Positions are in mm behind the mounting flange of a gearmotor.
- Carries the last gear wheel and drives a tool magazine at 70 rpm, both ways.
- Customer's end, −95 to −65: 18 h6, key 6 x 6 x 25 centred at −80, M6 centre thread.
- Lip seal for a 20 mm shaft: −5 to 0.
- Bearing 6004, bore 20: 1 to 13. It goes on from the front.
- Wheel, bore 21.97, with a 6 mm key 14 long: 13 to 35.
- Bearing 6201, bore 12, inner ring 18.4 across: 37 to 47.
- The motor's pinion begins at 48.
- Torque: 23.5 N m continuous, 40 N m when the brake slips.
- Side load: 400 N at −80. With the gear forces, the 6201 carries up to 1.6 kN at continuous torque and 2.0 kN when the brake slips.
- Coolant splash in front of the seal, grease behind it.
- 12,000 a year.

Two places decide the strength. At the 6004 the side load bends the 20 mm shaft with 400 × 87 / 785 = 44 MPa. At the step to the 12 mm journal the rear bearing gives 2,000 × 5 / 170 = 59 MPa when the brake slips. The wheel key presses on its slot with 40,000 / 11 / (8 × 3.1) = 147 MPa. C45 carries all this. The shaft is turned from bar, its keyways are milled, and it is hardened and ground.

Wheel and 6004 go on from the front, so diameters rise towards a 25 mm collar at 35 mm, where the wheel stops. The bearing then rests on the wheel. The seal's track is 19.96 mm, which lets the 6004 slide over it before it grips at 20.005 mm. A cone from 18 mm leads the seal's lip on.

Behind the collar, a 17 mm step meets only the inner ring of the 6201. The shaft ends at 47 mm, 1 mm short of the pinion.

The model, in build123d:

```python
"""Output shaft."""

from collections import namedtuple
from math import acos, degrees
from build123d import *

TIGHT = 0.03
K5 = 0.005
EASY = 0.04
LEAD_IN = (0.4, 1.1)
LIP_LEAD_IN = (1, 2.5)
Bearing = namedtuple("Bearing", "d od w ring")  # ISO 15
B6004 = Bearing(20, 42, 12, 27)
B6201 = Bearing(12, 32, 10, 18.4)
Key = namedtuple("Key", "b length shaft hub")  # DIN 6885 A: width, length, depth in shaft and in hub
END_KEY = Key(6, 25, 3.5, 2.8)
WHEEL_KEY = Key(6, 14, 3.5, 2.8)
M6_CORE = 5
Gear = namedtuple("Gear", "module teeth shift helix width")
CENTRES = 30
HELIX_2 = degrees(acos((11 + 48) / 2 / CENTRES))
WHEEL_2 = Gear(1, 48, -0.3, HELIX_2, 20)
OUT_HUB_L = 2
FRONT_BEARING_AT = 1
BRIDGE_AT = 37
SHAFT_D, SHAFT_OUT = 20, 95
END_D, END_L, END_THREAD, END_DRILL = 18, 30, 12, 16  # DIN 6885 keyed end with an M6 hole
WHEEL_SEAT_D = 22
COLLAR_D = 25
ABUTMENT_D = 17
STEP = 0.5
OUT_WHEEL_AT = FRONT_BEARING_AT + B6004.w
OUT_TEETH_AT = OUT_WHEEL_AT + OUT_HUB_L
COLLAR_AT = OUT_TEETH_AT + WHEEL_2.width
SHAFT_END_AT = BRIDGE_AT + B6201.w
END_KEY_AT = END_L / 2 - SHAFT_OUT
WHEEL_KEY_AT = (OUT_TEETH_AT + COLLAR_AT) / 2


def turned(*outline):
    """A solid of revolution about z from corners (r, z), or (r, z, radius) where they are rounded."""
    with BuildPart() as solid:
        with BuildSketch(Plane.XZ):
            add(rounded(outline))
        revolve(axis=Axis.Z)
    return solid.part


def rounded(outline):
    with BuildSketch() as face:
        with BuildLine():
            Polyline(*[p[:2] for p in outline], close=True)
        make_face()
        for x, y, radius in (p for p in outline if len(p) == 3):
            fillet(face.vertices().sort_by_distance((x, y))[0], radius)
    return face.sketch


def stepped(start, *steps):
    """The outline of a shaft from steps (diameter, where it ends, chamfer or lead-in of its free edges)."""
    outline, ds = [], [0, *(s[0] for s in steps), 0]
    for i, (d, end, edge) in enumerate(steps):
        r, (c, run) = d / 2, edge if isinstance(edge, tuple) else (edge, edge)
        outline += [(r - c, start), (r, start + run)] if c and ds[i] < d else [(r, start)]
        outline += [(r, end - run), (r - c, end)] if c and ds[i + 2] < d else [(r, end)]
        start = end
    return outline


def shaft(outline):
    return turned((0, outline[0][1]), *outline, (0, outline[-1][1]))


def key_seat(key, d, z):
    return Location(Plane((d / 2 - key.shaft, 0, z), x_dir=(0, 0, 1), z_dir=(1, 0, 0)))


def keyway(key, d, z):
    with BuildPart() as cut:
        with BuildSketch(key_seat(key, d, z)):
            SlotOverall(key.length, key.b - TIGHT)  # P9
        extrude(amount=key.b)
    return cut.part


def tapped(d, core, thread, depth):
    """A blind hole, tapped or reamed, down from z = 0."""
    return turned((0, 1), (d / 2, 1), (d / 2, -thread), (core / 2, -thread), (core / 2, -depth), (0, -depth - 0.18 * core))


OUTPUT_OUTLINE = [(END_D / 2 - 1, -SHAFT_OUT), (END_D / 2, 1 - SHAFT_OUT), (END_D / 2, END_L - SHAFT_OUT)] + stepped(
    END_L + LIP_LEAD_IN[1] - SHAFT_OUT, (SHAFT_D - EASY, 0, 0), (B6004.d + K5, OUT_WHEEL_AT + STEP, 0), (WHEEL_SEAT_D, COLLAR_AT, LEAD_IN),
    (COLLAR_D, BRIDGE_AT - STEP, 0), (ABUTMENT_D, BRIDGE_AT, 0), (B6201.d + K5, SHAFT_END_AT, LEAD_IN))

with BuildPart() as part:
    add(shaft(OUTPUT_OUTLINE))
    add(keyway(END_KEY, END_D, END_KEY_AT), mode=Mode.SUBTRACT)
    add(keyway(WHEEL_KEY, WHEEL_SEAT_D, WHEEL_KEY_AT), mode=Mode.SUBTRACT)
    with Locations(Location((0, 0, -SHAFT_OUT), (180, 0, 0))):
        add(tapped(6, M6_CORE, END_THREAD, END_DRILL), mode=Mode.SUBTRACT)

result = part.part
```
